A heat press's sheet-metal bed floats on springs until the press closes; then two of these bars, under the bed, must carry the load to the frame. Heights are below the bed's underside.

- The frame offers two level edges, each 4.76 mm wide, centred 68.4 mm either side of the middle. Unloaded they lie 23.1 mm down.
- The bar must hang 2 mm clear of them, so that the drawer runs freely.
- Drawer slides stand just outside the frame, out to 83.5 mm, with their tops 23.6 mm down.
- The bed's skirt hangs 11 mm down, with its inside 194 mm from the middle. The bar's ends should not show below it.
- Each bar takes 1.7 kN, spread over a width of 380 mm.
- 4,000 a year.

The load reaches far outside the frame, so each bar is a beam with two overhangs. At the frame's outer face the bending moment is 4.47 N/mm × 119² / 2 = 32 Nm.

A plate on edge is stiffest for its weight. I laser cut it from 4.76 mm S235. The 2 mm gap fixes its depth over the frame at 21.1 mm, which gives 90 MPa there, well below yield even without help from the bed.

The lower edge stays level out to 95 mm either side, past the frame and slides. Beyond that the moment falls quickly, so the bar tapers to 8.1 mm at its ends and hides behind the skirt. It is 372 mm long, which leaves 8 mm to the skirt at each end.

The straight upper edge is welded to the bed, and both are powder coated together.

CAD program (CadQuery, mm):

```python
"""Bearer. y is up, from the bed's top face, which lies 1.9 above its underside."""

import cadquery as cq

PLATE = 4.76
TRAY_T = 1.9
BASE_TOP = 69
TRAY_W = 392
TRAY_TOP = 94
SINK = 2

low, tip = BASE_TOP + SINK - TRAY_TOP, TRAY_W / 2 - 10

# lands on the side plates under load and spares the slides
bearer = (
    cq.Workplane("XY")
    .polyline([(-tip, -TRAY_T), (-tip, -10), (-95, low), (95, low), (tip, -10), (tip, -TRAY_T)])
    .close()
    .extrude(PLATE / 2, both=True)
)
bearer = bearer.edges("|Z").filter(lambda e: abs(e.Center().y - low) < 0.01).fillet(20)
bearer = bearer.edges("|Z").filter(lambda e: abs(e.Center().y + 10) < 0.01).fillet(2)

result = bearer
```
